The lower ring of a quadcopter's propeller guard has rounded corners, each made of two overlapping halves that should be one and the same piece; eight a craft makes 1,600 a year. With the corner post as origin and x pointing outward along the arm, a half takes M3 screws at the corner post, at a side post at (-53.1, 88.7) and at the arm's tip at (-42.9, 0), and at the corner and the tip the screws allow 4 mm for both halves together. The propeller sweeps a 63.5 mm radius about (-94.9, 0), about 20 mm above this ring, and when the craft is pushed against a wall the side post presses inward with 10 N, square to the guard's side; broken pieces are replaced by pupils.

Two halves share 4 mm, so each is 2 mm thick. With both faces flat, the same piece turned over makes the other half.

The wall's 10 N acts about 100 mm from the corner post, so the strip sees 1 N m in its own plane. At 10 mm wide that is 1,000 / 33 = 30 MPa, against about 50 MPa for PETG. Printed flat, the layers lie in the plane of this bending. Pressed downward the strip is five times weaker, which I accept for the weight.

From the corner the strip follows an arc of 86 mm radius for 45 degrees, then runs straight to the side post, staying more than 20 mm outside the propeller's sweep.

A spoke 8 mm wide runs in to the arm's tip and ends in a 12 mm boss round the screw. A 7 mm radius blends it into the strip on the side where the strip leaves; the other half covers the other side.

The part in FreeCAD (millimetres):

```python
"""Spoke arc."""

import math
import FreeCAD as App
import Part
from FreeCAD import Vector

SHEET = 2                       # thickness of a half
PLAY = 0.2                      # added to the diameter of printed holes
M3_HOLE = 3.2
M3_WIDE = M3_HOLE + PLAY
TIP_R = 169
GUARD_HALF, GUARD_R, LINK, STRIP_W = 175, 86, 99, 10        # to the centre line of the strips
SPOKE_W, SPOKE_BOSS, SPOKE_BLEND = 8, 12, 7
GUARD_STRAIGHT = GUARD_HALF - GUARD_R - LINK / 2
CORNER_R = (GUARD_HALF - GUARD_R) * math.sqrt(2) + GUARD_R


def polar(r, angle):
    return Vector(r * math.cos(math.radians(angle)), r * math.sin(math.radians(angle)), 0)


def line(a, b):
    return Part.LineSegment(a, b).toShape()


def arc(a, b, c):
    return Part.Arc(a, b, c).toShape()


centre = Vector(-GUARD_R, 0, 0)
bend = centre + polar(GUARD_R, 45)
end = bend + polar(GUARD_STRAIGHT, 135)
boss = Vector(TIP_R - CORNER_R, 0, 0)
holes = [Vector(0, 0, 0), end, boss]

half = STRIP_W / 2
side = polar(half, 45)
outer_r, inner_r = GUARD_R + half, GUARD_R - half

# blend between the inside of the strip and the upper edge of the spoke
blend_y = SPOKE_W / 2 + SPOKE_BLEND
blend_angle = math.degrees(math.asin(blend_y / (inner_r - SPOKE_BLEND)))
blend = centre + polar(inner_r - SPOKE_BLEND, blend_angle)
blend_strip = centre + polar(inner_r, blend_angle)
blend_spoke = blend - Vector(0, SPOKE_BLEND, 0)

# where the edges of the spoke meet the boss and the round end of the strip
boss_x = boss.x + math.sqrt((SPOKE_BOSS / 2) ** 2 - (SPOKE_W / 2) ** 2)
boss_top = Vector(boss_x, SPOKE_W / 2, 0)
boss_bottom = Vector(boss_x, -SPOKE_W / 2, 0)
spoke_end = Vector(-math.sqrt(half ** 2 - (SPOKE_W / 2) ** 2), -SPOKE_W / 2, 0)
start = Vector(half, 0, 0)

outline = Part.Wire([
    arc(start, centre + polar(outer_r, 22.5), bend + side),
    line(bend + side, end + side),
    arc(end + side, end + polar(half, 135), end - side),
    line(end - side, bend - side),
    arc(bend - side, centre + polar(inner_r, (45 + blend_angle) / 2), blend_strip),
    arc(blend_strip, blend + polar(SPOKE_BLEND, (blend_angle - 90) / 2), blend_spoke),
    line(blend_spoke, boss_top),
    arc(boss_top, boss - Vector(SPOKE_BOSS / 2, 0, 0), boss_bottom),
    line(boss_bottom, spoke_end),
    arc(spoke_end, Vector(0, -half, 0), start),
])
strip = Part.Face(outline).extrude(Vector(0, 0, SHEET))
for hole in holes:
    strip = strip.cut(Part.makeCylinder(M3_WIDE / 2, SHEET + 2, hole - Vector(0, 0, 1)))

result = strip
Part.show(result)
```
